- Seals the rear cover of a servo motor to a flat metal shield, to IP65. Datum: the shaft's axis; mm.
- It lies in a rebate of the cover, 1.15 deep, which bottoms on the shield. The ledge that presses on it is about 1.2 wide.
- Rebate outline: a square of 76.7. Each corner is hollowed by a radius of 9.0 about (33.4, 33.4).
- It passes inside eight screws at (±21.5, ±35.3) and (±35.3, ±21.5). Round each the rebate is cut back by a radius of 4.4, open toward the corner.
- Inside, two lugs on the shield reach 32.5 from the axis.
- It must stay in the cover while that is fitted from behind.
- Oil mist; the shield may reach 110 °C.
- 50,000 a year.

A flat joint with a fixed gap suits a gasket cut from sheet. Nitrile stands oil, but 110 °C is near its limit for long service, so its ageing needs a test.

The sheet is 1.5 thick and the rebate 1.15 deep, so closing the cover squeezes it by 0.35, or 23%. The cover then rests on metal, and the screws can't crush the rubber.

The outline follows the rebate with 0.1 of play. It runs inside all eight screws, so water that creeps along a screw stays outside the seal.

The bore is a plain circle of 67, which clears the shield's lugs by 1. That leaves a band 3.3 wide at the screws and 4.8 at the sides, much wider than the ledge, so the gasket keeps its shape when it is picked up. Adhesive on one face holds it in the cover.

CAD program (build123d, mm):

```python
"""Cover gasket."""

from math import radians, tan
from build123d import *

FRAME = 80
HOUSING_END = 73
FLUTE_DEPTH, FLUTE_R, SHOULDER_R = 14, 7.4, 4.1  # the corner flutes, where they meet the flange
CAST_DRAFT = 0.5
SLIM = HOUSING_END * tan(radians(CAST_DRAFT))  # what the draft takes off each side, from flange to shield
LOBE_SCREW = (21.5, 35.3)
COVER_SCREWS = [(LOBE_SCREW[0], LOBE_SCREW[1]), (-LOBE_SCREW[1], LOBE_SCREW[0]), (-LOBE_SCREW[0], -LOBE_SCREW[1]), (LOBE_SCREW[1], -LOBE_SCREW[0])]
SHIELD_SCREWS = [(y, x) for x, y in COVER_SCREWS]  # in the other four lobes
POCKET_R = 4.4
COVER_LIP = 1
GASKET_T = 1.5
GASKET_BORE = 67


def body_outline(inset):
    """The square with four fluted corners that housing, shield and cover share."""
    wide, narrow = FRAME - 2 * inset, FRAME - 2 * FLUTE_DEPTH - 2 * inset
    with BuildSketch() as sketch:
        Rectangle(wide, narrow)
        Rectangle(narrow, wide)
        fillet(sketch.vertices().sort_by_distance((0, 0, 0))[:4], FLUTE_R + inset)
        fillet(sketch.vertices().sort_by_distance((0, 0, 0))[-8:], SHOULDER_R - inset)
    return sketch.sketch


def lobe_pockets(screws, radius):
    """Round-cornered pockets about the screws, open toward the corner."""
    size = 3 * POCKET_R + radius
    with BuildSketch() as sketch:
        with Locations(*[(x + (size / 2 - radius) * x / abs(x), y + (size / 2 - radius) * y / abs(y)) for x, y in screws]):
            RectangleRounded(size, size, radius)
    return sketch.sketch


def gasket_seat(inset=0):
    """The cover's rebate, which passes inside all eight screws."""
    with BuildSketch() as sketch:
        add(body_outline(SLIM + COVER_LIP + inset))
        add(lobe_pockets(COVER_SCREWS + SHIELD_SCREWS, POCKET_R + inset), mode=Mode.SUBTRACT)
    return sketch.sketch


with BuildPart() as gasket:
    with BuildSketch():
        add(gasket_seat(0.1))
        Circle(GASKET_BORE / 2, mode=Mode.SUBTRACT)
    extrude(amount=GASKET_T)

result = gasket.part
```
